A transfer machine of about 260 kg stands on four adjustable legs. This part closes the bottom of a leg and connects it to a levelling foot.

- The leg is an upright steel channel, 88.9 mm wide and 38.1 mm deep, with 4.76 mm walls. It stands on this part and is joined to it permanently.
- The levelling foot has a vertical M16 stud. Its axis is midway across the channel's width and 21 mm from the outer face of its web. A locknut tightens from below.
- In an emergency stop one foot carries 2 kN downward; its floor anchor may pull with 0.7 kN.
- The floor is oily.
- 240 are needed a year.

The part must spread a central load to the channel's walls and give the stud a thread. A flat S235 plate does both, laser cut, drilled and tapped M16 right through, so no nut has to be held inside the leg.

It is 102.9 by 52.1 mm. That leaves a ledge for the weld all round the channel: 7 mm at each side, 5 mm at the web and 9 mm at the open side. The thread sits at the plate's centre.

The thickness is 12.7 mm. Taken as a beam across the 79.4 mm between the flanges, and weakened by the hole, it sees 2,000 × 79.4 / 4 / (36.1 × 12.7² / 6) = 41 MPa, far below yield. The thickness also gives the M16 thread six full turns. Corners are rounded to 5 mm, and the plate is powder coated after welding.

CAD program (build123d, mm):

```python
"""Leg foot."""

from build123d import *

P13 = 12.7
LEG_W = 88.9
LEG_D = 38.1


def top(z, points):
    return [Pos(x, y, z) for x, y in points]


BELOW = (Align.CENTER, Align.CENTER, Align.MAX)
CUT = Mode.SUBTRACT


def bore(places, d, depth):
    with Locations(*places):
        Cylinder(d / 2, depth, align=BELOW, mode=CUT)


def tap(places, m, depth):
    bore(places, m, depth)


with BuildPart() as part:
    with BuildSketch():
        RectangleRounded(LEG_W + 14, LEG_D + 14, 5)
    extrude(amount=P13)
    tap(top(P13, [(0, 0)]), 16, P13)

result = part.part
```
